At the robot's front, two mist discs in silicone boots must be clamped to the water tank, and the same piece is the visible front trim. 50,000 a year.

Datum: midway between the discs, on the tank's front face; X right, Y away from the glass, Z forward.

- Boots at X ±15.5: 22 mm across, 4.6 mm thick, to be squeezed to 3.6 mm, which takes about 40 N each. Each disc's two wires, 0.9 mm thick, leave at the top and run back over the tank's lid. Mist leaves forward along the axes.
- Tank: holes for 2.2 x 6.5 mm screws at X ±37.5, Y 0. It reaches from Y −10.5 to 11.8 with its lid.
- Cover: inside face at Z 5.6 or more. Its skirt has an opening 96 mm wide at Y −11.5 and 56 mm at Y 3; the outside is at about Z 8.
- Free height: Y −12.5 to 14.5.
- Chassis: its floor under the tank, Y −12.5 to −10.5, is cut away across X ±50.5 and back to Z −9.9.

Splashed constantly.

Two boots push with 80 N between screws 75 mm apart. A flat ABS plate would bow and let them leak, so the strip is a channel. Flanges 13 mm deep reach over and under the tank. With them the section has about 1,400 mm⁴, and the middle bows roughly 0.2 mm of the 1 mm squeeze.

The plate is 100 mm long and 1.7 mm thick, its back at Z 3.6. Posts at the screws reach the tank's face, so tightening stops at the right squeeze. The screw heads sink into wells from the front.

Low rings round the boots centre them and are open above and below. The wires leave through the upper gaps, and the upper flange stands 1 mm over the lid to let them through. The mist leaves through 5.4 mm holes, which run on through the raised panel as notches open at its upper edge.

A raised panel fills the skirt's opening with about 0.2 mm of gap and ends at Z 7.3, just inside the cover's face. Two shallow lines run along it. Everything draws along Z, so the moulding needs no slides.

The part in CadQuery (millimetres):

```python
"""Nozzle strip. X points right, Y away from the glass and Z forward; the brief's datum lies at (0, 28.5, 107.5)."""

import math
import cadquery as cq

DRAFT, CASE_DRAFT = 1, 0.7
SMALL_CLEAR_D = 2.5
SKIRT_Z = 17
NOTCH_LOW, NOTCH_HIGH, NOTCH_Z = 48, 28, 31.5  # the skirt's opening: half its width at the foot and at the top, and the top's height
FLOOR_Z = 16
NOZZLE_X, NOZZLE_Z, NOZZLE_D, STRIP_FACE = 15.5, 28.5, 5.4, 114.8
BOOT_D = 22
TANK_Y = (-107.5, -71.5)
STRIP_HALF, STRIP_SCREW_X, STRIP_SCREW_SEAT, STRIP_BACK, STRIP_FRONT = 50, 37.5, 109.5, 111.1, 112.8
STRIP_TOP, STRIP_FLANGE = 42.6, (13, 1.3, 42)


def level(z):
    return cq.Workplane("XY", origin=(0, 0, z))


def posts(points, d, root, tip, angle=DRAFT):
    """Round bosses or wells, d across at the tip and drafted from the root."""
    high = abs(tip - root)
    cone = cq.Solid.makeCone(
        d / 2 + high * math.tan(math.radians(angle)), d / 2, high,
        cq.Vector(0, 0, 0), cq.Vector(0, 0, math.copysign(1, tip - root)),
    )
    return level(root).pushPoints(points).eachpoint(lambda loc: cone.moved(loc))


def holes(points, d, mouth, end):
    """Straight holes from mouth to end."""
    return level(mouth).pushPoints(points).circle(d / 2).extrude(end - mouth)


def shifted(points, dx, dy):
    return [(x + dx, y + dy) for x, y in points]


def notch_outline(grow=0.0, low=SKIRT_Z):
    run = (NOTCH_LOW - NOTCH_HIGH) / (NOTCH_Z - SKIRT_Z)
    top = NOTCH_Z + grow
    half = lambda z: NOTCH_HIGH + (NOTCH_Z - z) * run + grow * math.hypot(1, run)
    return [(-half(low), low), (half(low), low), (half(top), top), (-half(top), top)]


nozzles, screws = [(-NOZZLE_X, NOZZLE_Z), (NOZZLE_X, NOZZLE_Z)], [(-STRIP_SCREW_X, NOZZLE_Z), (STRIP_SCREW_X, NOZZLE_Z)]
tank, low, (flange, flange_t, flange_half) = -TANK_Y[0], FLOOR_Z + 0.1, STRIP_FLANGE
middle = (low + STRIP_TOP) / 2

plate = (
    level(STRIP_BACK)
    .center(0, middle)
    .rect(2 * STRIP_HALF, STRIP_TOP - low)
    .extrude(STRIP_FRONT - STRIP_BACK)
)

slots = (
    level(STRIP_FRONT)
    .pushPoints(shifted(nozzles, 0, 2))
    .slot2D(4 + NOZZLE_D, NOZZLE_D, 90)
    .extrude(STRIP_FACE - STRIP_FRONT, taper=-2)
)
lines = (  # two lines along its face
    level(STRIP_FACE)
    .pushPoints([(0, 20), (0, 24.4)])
    .rect(2 * STRIP_HALF, 1)
    .extrude(-0.5)
)
face = (
    level(STRIP_FRONT)
    .polyline(notch_outline(-0.2, SKIRT_Z - 0.4))
    .close()
    .extrude(STRIP_FACE - STRIP_FRONT, taper=2)
    .cut(slots)
    .cut(lines)
)

# Flanges over and under the tank make it a channel, stiff enough to squeeze the boots
flanges = (
    level(STRIP_BACK)
    .pushPoints([(0, low + flange_t / 2), (0, STRIP_TOP - flange_t / 2)])
    .rect(2 * flange_half, flange_t)
    .extrude(-flange, taper=CASE_DRAFT)
)
ribs = (
    level(STRIP_BACK)
    .pushPoints([(x, middle) for x, _ in screws])
    .rect(1.4, STRIP_TOP - low - flange_t)
    .extrude(tank + 0.4 - STRIP_BACK, taper=DRAFT)
)

# Seats for the boots with a gap for the wires, and screw wells
gaps = (
    level(STRIP_BACK)
    .pushPoints(shifted(nozzles, 0, -BOOT_D / 2) + shifted(nozzles, 0, BOOT_D / 2))
    .rect(15, 7)
    .extrude(-2.8)
)
seats = (
    level(STRIP_BACK)
    .pushPoints(nozzles)
    .circle(BOOT_D / 2 + 1.3)
    .circle(BOOT_D / 2 + 0.1)
    .extrude(-2.8)
    .cut(gaps)
)

result = (
    plate
    .union(face)
    .union(flanges)
    .union(ribs)
    .union(seats)
    .union(posts(screws, 7.4, STRIP_BACK, tank))
    .cut(posts(screws, 4.6, STRIP_FRONT, STRIP_SCREW_SEAT))
    .cut(holes(screws, SMALL_CLEAR_D, tank, STRIP_FRONT))
    .cut(holes(nozzles, NOZZLE_D, STRIP_BACK, STRIP_FRONT))
)
```
